- Turns inside a robot's tool socket to lock a tool and draw its cone home with 100 N. Heights are from the socket's mouth.
- Socket, hard anodised aluminium: bore 32 mm, with a ledge at 25 mm that takes the thrust.
- Tool, stainless: two lugs, 24.8 mm across and 18.2 mm wide, on an 18 mm neck. Their undersides slope 5° at height 32 and must pass in, then be held after the ring's 60° turn, anticlockwise from above.
- A fixed stem of 25.6 mm reaches down inside to height 50. A plate lies above at 92.3.
- Drive: a module 1 pinion of 24 teeth, 36 mm off axis, heights 83 to 89, giving 0.5 N·m at the ring.
- At radius 19 mm it carries three 2.5 mm pins, at 180°, 90° and −45°, counted the same way from the line through the lugs as they enter: two for a sensor, the last for a stop.
- 250 a year, greased.

The ring slides on stainless lugs and in an anodised bore, so I choose phosphor bronze, which runs on both with grease. It is turned from bar to 31.9 mm outside and bored to 26 mm to clear the stem.

The pinion and its distance call for 48 teeth, hobbed on a flange of the same piece. Below height 32.8 the bore closes to a gate of 25.8 × 18.9 mm, which the lugs pass. What remains beside it are two claws, their tops cut to the lugs' 5° so that they bear on faces, not edges.

With a friction of 0.11, drawing 100 N takes 100 × (0.20 × 11 + 0.11 × 14) = 370 N·mm, against 500 available. The slope of 0.087 is below that friction, so the lock should not run back.

The pin holes' centres lie 3.75 mm inside the tooth roots, 1.5 pin diameters.

CAD program (FreeCAD, mm):

```python
"""Bayonet ring. Its two claws turn under the tool's lugs, and their ramps draw the cone into its seat: greased, 100 N take 0.37 N m."""

import math
import FreeCAD as App
import Part
from FreeCAD import Vector

T1_4 = 6.35
UP = Vector(0, 0, 1)
SOCKET_H = 71
RING_D = 32
RING_LOW = 25
RAMP, RAMP_R, RAMP_Z, CLAW_TOP = 5, 12.75, 32, 32.8  # the claws' slope, reach and heights
LOCK_SWING = 90
BASE_TOP = SOCKET_H + T1_4
GEAR_M = 1
RING_TEETH = 48
GEAR_Z = (83, 89)
DECK_POST = 15
MOTOR_DECK = BASE_TOP + DECK_POST
RING_PIN_D = 2.5
RING_PIN_R = 19
RING_PINS, RING_STOP_PIN = (180, 180 - LOCK_SWING), -LOCK_SWING / 2  # angles; the sensor sees the first when the lock is open, and the second if it has run to its stop without gripping a tool
NECK_D = 18


def on_circle(r, angle):
    return (r * math.cos(math.radians(angle)), r * math.sin(math.radians(angle)))


def curved(*steps):
    """A closed outline of lines and arcs: a step is a point, or an arc's middle and end."""
    edges = []
    here = steps[0]
    for step in (*steps[1:], steps[0]):
        if isinstance(step[0], tuple):
            middle, end = step
            edges.append(Part.Arc(Vector(*here, 0), Vector(*middle, 0), Vector(*end, 0)).toShape())
            here = end
        elif step != here:
            edges.append(Part.LineSegment(Vector(*here, 0), Vector(*step, 0)).toShape())
            here = step
    return Part.Face(Part.Wire(edges))


def prism(face, span):
    """Extrudes a face drawn in x, y along Z."""
    return face.translated(UP * span[0]).extrude(UP * (span[1] - span[0]))


def gear(teeth, turn):
    """Involute spur teeth of 20 degrees with 0.1 of backlash; turn is the angle of one tooth's middle."""
    pitch_r = GEAR_M * teeth / 2
    base, root, tip = pitch_r * math.cos(math.radians(20)), pitch_r - 1.25 * GEAR_M, pitch_r + GEAR_M

    def involute(r):
        a = math.acos(min(base / r, 1))
        return math.tan(a) - a

    def half(r):
        return (math.pi * GEAR_M / 2 - 0.1) / (2 * pitch_r) + involute(pitch_r) - involute(r)

    def polar(r, a):
        return (r * math.cos(a), r * math.sin(a))

    flank, steps = max(base, root + 0.2), []
    for k in range(teeth):
        a = math.radians(turn) + 2 * math.pi * k / teeth
        steps += [polar(root, a - half(root) - 0.1 / root), polar(flank, a - half(flank)), (polar(pitch_r, a - half(pitch_r)), polar(tip, a - half(tip))), polar(tip, a + half(tip)),
                  (polar(pitch_r, a + half(pitch_r)), polar(flank, a + half(flank))), polar(root, a + half(root) + 0.1 / root)]
    return curved(*steps)


# the gate: a circle with two flats, its corners rounded
gate_r, flat, corner_r = 12.9, (NECK_D + 0.9) / 2, 2
angle = math.degrees(math.asin((flat - corner_r) / (gate_r - corner_r)))
cx, cy = on_circle(gate_r - corner_r, angle)  # a rounding's centre
ax, ay = on_circle(gate_r, angle)  # where it meets the circle
mx, my = on_circle(corner_r, (angle + 90) / 2)
mx, my = cx + mx, cy + my  # its middle
gate = curved((ax, -ay), ((gate_r, 0), (ax, ay)), ((mx, my), (cx, flat)),
              (-cx, flat), ((-mx, my), (-ax, ay)), ((-gate_r, 0), (-ax, -ay)), ((-mx, -my), (-cx, -flat)),
              (cx, -flat), ((mx, -my), (ax, -ay)))

ramp_y = 4
ramp_x = math.sqrt(RAMP_R**2 - ramp_y**2)
ramp = curved((ramp_x, ramp_y), ((0, RAMP_R), (-ramp_x, ramp_y))).extrude(UP * 2)

ring = prism(gear(RING_TEETH, -90), GEAR_Z)
body_r = (RING_D - 0.1) / 2
lead_in = Part.makeCone((RING_D - 0.9) / 2, body_r, 0.4, Vector(0, 0, RING_LOW))
body = Part.makeCylinder(body_r, MOTOR_DECK - 0.2 - (RING_LOW + 0.4), Vector(0, 0, RING_LOW + 0.4))
ring = ring.fuse(body.fuse(lead_in)).removeSplitter()
ring = ring.cut(Part.makeCylinder(26 / 2, 70, Vector(0, 0, CLAW_TOP)))
ring = ring.cut(prism(gate, (RING_LOW, CLAW_TOP)))
slope = App.Placement(Vector(0, 0, RAMP_Z), App.Rotation(Vector(0, 1, 0), -RAMP))
for turn in (0, 180):
    place = App.Placement(Vector(0, 0, 0), App.Rotation(UP, turn)) * slope
    ring = ring.cut(ramp.transformed(place.toMatrix()))
for angle in (*RING_PINS, RING_STOP_PIN):
    ring = ring.cut(Part.makeCylinder((RING_PIN_D + 0.1) / 2, 6, Vector(*on_circle(RING_PIN_R, angle), GEAR_Z[0])))

result = ring.removeSplitter()
Part.show(result)
```
